People will pull a pool robot out by its cable, with up to 250 N. A two-part clamp inside the tub's wall must take that pull before it reaches the plug. Design the lower part.

Datum: the cable's axis, halfway along the clamp; y points outward along the cable, z up. The parts meet at z 0. The cable is 10 mm across, with a soft jacket, and has its plug fitted already. The upper part has a flange 32 × 12 mm, 3 thick, with two holes for 3.5 × 13 mm screws from above, at x ±11, y −1. It squeezes the cable to 9.2 mm.

The wall's inner face is at y 6.3. It has an 11 mm hole round the cable and an open slot above, down which the clamp slides. A rib of the tub stands 18 mm to one side; the filter bag is at y −18. Always wet, chlorinated. 20,000 a year.

The plug is already on, so this half closes round the cable from below. Its half of the bore is 9.2 mm across on a 10 mm jacket, with two ridges 0.5 mm high that bite into it. Both ends of the bore flare to about 11 mm, so no edge of this half cuts the jacket. The block under the cable ends at y −5.1, so the inner flare starts at y −4 and reaches 11 mm at y −5. If it only started at y −5, a nearly square edge would press 0.4 mm into the jacket and could cut it. The upper part's block ends at the same place, so its designer is asked for the same flare, from y −4 to 11 mm at y −5.

This half passes on about 125 N of the pull. Its flange is 32 × 12 mm and stands 0.3 mm from the wall. When the cable is pulled, it bears on the wall beside and below the hole, in plain compression.

The screws pass 3 mm of the upper part and have 10 mm left, so two bosses 7.2 mm across go down to z −12 and give them full thread. A 2 mm rib joins the bosses to the block under the cable. Glass-filled PP holds the threads and the squeeze in water better than plain PP. An injection mould forms bore and screw holes from the joint face, all in one direction, without slides.

CAD program (FreeCAD, mm):

```python
"""Cable cradle. The anchor's lower half."""

import math
import FreeCAD as App
import Part
from FreeCAD import Vector

DRAFT, PIN_DRAFT = 0.7, 0.55
PILOT = {2.9: 2.3, 3.5: 2.8, 4.2: 3.4}  # thread-forming screws
CABLE_GRIP = 9.2
CABLE_SLOT = 14
CLAMP_SPAN = 11
CLAMP_L = 12
CRADLE_H = 12


def slope(height, draft=DRAFT):
    return abs(height) * math.tan(math.radians(draft))


def rect(w, h, r=0, x=0, y=0, z=0):
    """An anticlockwise rectangle around (x, y), with corners of radius r."""
    corners = []
    for i, (sx, sy) in enumerate(((1, -1), (1, 1), (-1, 1), (-1, -1))):
        centre = Vector(x + sx * (w / 2 - r), y + sy * (h / 2 - r), z)
        angles = [math.radians(90 * i + a) for a in (-90, -45, 0)]
        corners.append([centre + Vector(r * math.cos(a), r * math.sin(a), 0) for a in angles])
    edges = []
    for i, (start, middle, leave) in enumerate(corners):
        if r > 0:
            edges.append(Part.Arc(start, middle, leave).toShape())
        edges.append(Part.LineSegment(leave, corners[(i + 1) % 4][0]).toShape())
    return Part.Wire(edges)


def stack(w, h, r, x, y, *levels):
    """A drafted body through levels (z, inset) of one rectangle."""
    wires = [rect(w - 2 * inset, h - 2 * inset, max(r - inset, 0), x, y, z) for z, inset in levels]
    return Part.makeLoft(wires, True, True)


def peg(x, y, root, tip, d, draft=DRAFT):
    """A boss or a cored hole, d across at its tip."""
    return Part.makeCone(d / 2 + slope(tip - root, draft), d / 2, abs(tip - root), Vector(x, y, root), Vector(0, 0, tip - root))


def cored(x, y, mouth, floor, d):
    """A cored hole, d across at its mouth, with just enough draft for its core pin."""
    return peg(x, y, mouth, floor, d - 2 * slope(floor - mouth, PIN_DRAFT), PIN_DRAFT)


def turned(*points):
    """A round body along Y from its half section (radius, y)."""
    profile = [Vector(r, y, 0) for r, y in points]
    return Part.Face(Part.makePolygon(profile + profile[:1])).revolve(Vector(0, 0, 0), Vector(0, 1, 0), 360)


def cable_grip():
    """The bore that squeezes the cable, with two ridges."""
    r, end = CABLE_GRIP / 2, CLAMP_L / 2
    ridges = [point for y in (-2.5, 2.5) for point in ((r, y - 1), (r - 0.5, y), (r, y + 1))]
    # the inner flare is fully open at y -5, since the block under the cable ends at y -5.1
    return turned((0, -end - 1), (r + 0.9, -end - 1), (r + 0.9, 1 - end), (r, 2 - end), *ridges, (r, end - 1), (r + 0.9, end), (r + 0.9, end + 6), (0, end + 6))


cradle = stack(2 * CLAMP_SPAN + 10, CLAMP_L, 2, 0, 0, (-2.5, 0.05), (0, 0))
block = stack(CABLE_SLOT, CLAMP_L - 1, 1, 0, 0.4, (-CABLE_GRIP / 2 - 3, 0.1), (-1, 0))
pegs = [peg(s * CLAMP_SPAN, -1, -1, -CRADLE_H, 7.2) for s in (-1, 1)]
rib = stack(2 * CLAMP_SPAN, 2, 0, 0, -1, (-CRADLE_H + 1, 0.12), (-1, 0))
cradle = cradle.multiFuse([block, *pegs, rib]).removeSplitter()

cradle = cradle.cut(cable_grip())
for s in (-1, 1):
    cradle = cradle.cut(cored(s * CLAMP_SPAN, -1, 0, -CRADLE_H - 1, PILOT[3.5]))

result = cradle.removeSplitter()
Part.show(result)
```
